Between a bathroom scale's dial and its little pinion shaft we need a hub that makes the dial run flat and true. z = 0 is the dial's underside.

The shaft ends in a knurled spigot of 3.5 mm, from z = −11.5 up to −1.6, with crests that bite 0.2 mm. A fixed bridge lies at z = −14.5.

The dial is aluminium sheet, 0.3 mm thick and 170 mm across. Its centre hole is 34.2 mm, with three tongues 5 mm wide, equally spaced, reaching in to a radius of 14 mm. Embossed dots begin at a radius of 53.7 mm. A cap of 34 mm inside diameter and 4 mm inside depth is glued on over the hole and rests on the dial.

The dial is stopped sharply at each step-off, which puts up to 60 N·mm through the hub. Silicone grease is nearby. One per scale, 100,000 a year.

The thin dial needs a broad seat, the spigot a long grip. One ABS moulding gives both, and ABS bears silicone grease and takes glue for the cap.

A flange 42 mm across and 1.6 mm thick supports the dial around its hole. On it stands a ring 33.9 mm in diameter and 3 mm high, which centres the dial and fits inside the cap with 0.05 mm to spare all round. Three gaps of 5.2 mm in the ring take the dial's tongues. They pass the 60 N·mm with little more than 1 N each, so the drive does not rest on glue.

Below, a boss reaches down to z = −10.5, well clear of the bridge. Its 3.46 mm bore grips the knurl over about 8.5 mm, which keeps the dial from wobbling. The bore is closed at the top, so the shaft's end sets the height.

Walls are about 1.6 mm throughout, and the mould parts under the flange.

The part in FreeCAD (millimetres):

```python
"""Dial hub. The dial lies on z = 0. The boss is pressed on the shaft's knurl, whose crests bite 0.2; the drum keys the dial and takes the cap."""

import math

import FreeCAD as App
import Part
from FreeCAD import Vector

DIAL_Z = 48.5
CAP_D = 35
CAP_T = 0.5
HUB_D, HUB_WALL, KEY_W, KEY_L = 42, 1.6, 5, 3
SPIGOT_D = 3.5


def profile(points):
    """A face on XZ through the corners (x, z) or (x, z, radius); the last corner is sharp."""
    corners = [Vector(p[0], 0, p[1]) for p in points]
    edges = []
    last = corners[-1]
    for i, p in enumerate(points):
        corner = corners[i]
        if len(p) == 3:
            r = p[2]
            u = (corners[i - 1] - corner).normalize()
            v = (corners[i + 1] - corner).normalize()
            half = u.getAngle(v) / 2
            start = corner + u * (r / math.tan(half))
            end = corner + v * (r / math.tan(half))
            middle = corner + (u + v).normalize() * (r / math.sin(half) - r)
            edges.append(Part.LineSegment(last, start).toShape())
            edges.append(Part.Arc(start, middle, end).toShape())
            last = end
        else:
            edges.append(Part.LineSegment(last, corner).toShape())
            last = corner
    return Part.Face(Part.Wire(edges))


HUB_Z = 38
DRUM_R = CAP_D / 2 - CAP_T

w, boss, r = HUB_WALL, HUB_Z - DIAL_Z, SPIGOT_D / 2
hub = profile(
    [(0, 0), (DRUM_R - w, 0, 0.4), (DRUM_R - w + 0.05, 3), (DRUM_R - 0.05, 3, 0.3), (DRUM_R - 0.05, 0), (HUB_D / 2, 0),
     (HUB_D / 2, -w), (r + w, -w, 0.6), (r + w - 0.15, boss), (r - 0.02, boss), (r - 0.02, -w), (0, -w)]
).revolve(Vector(0, 0, 0), Vector(0, 0, 1), 360)
key = Part.makeBox(2 * KEY_L, KEY_W + 0.2, 3, Vector(DRUM_R - KEY_L, -(KEY_W + 0.2) / 2, 0))
keys = [key.rotated(Vector(0, 0, 0), Vector(0, 0, 1), angle) for angle in (90, 210, 330)]

result = hub.cut(keys).removeSplitter()
Part.show(result)
```
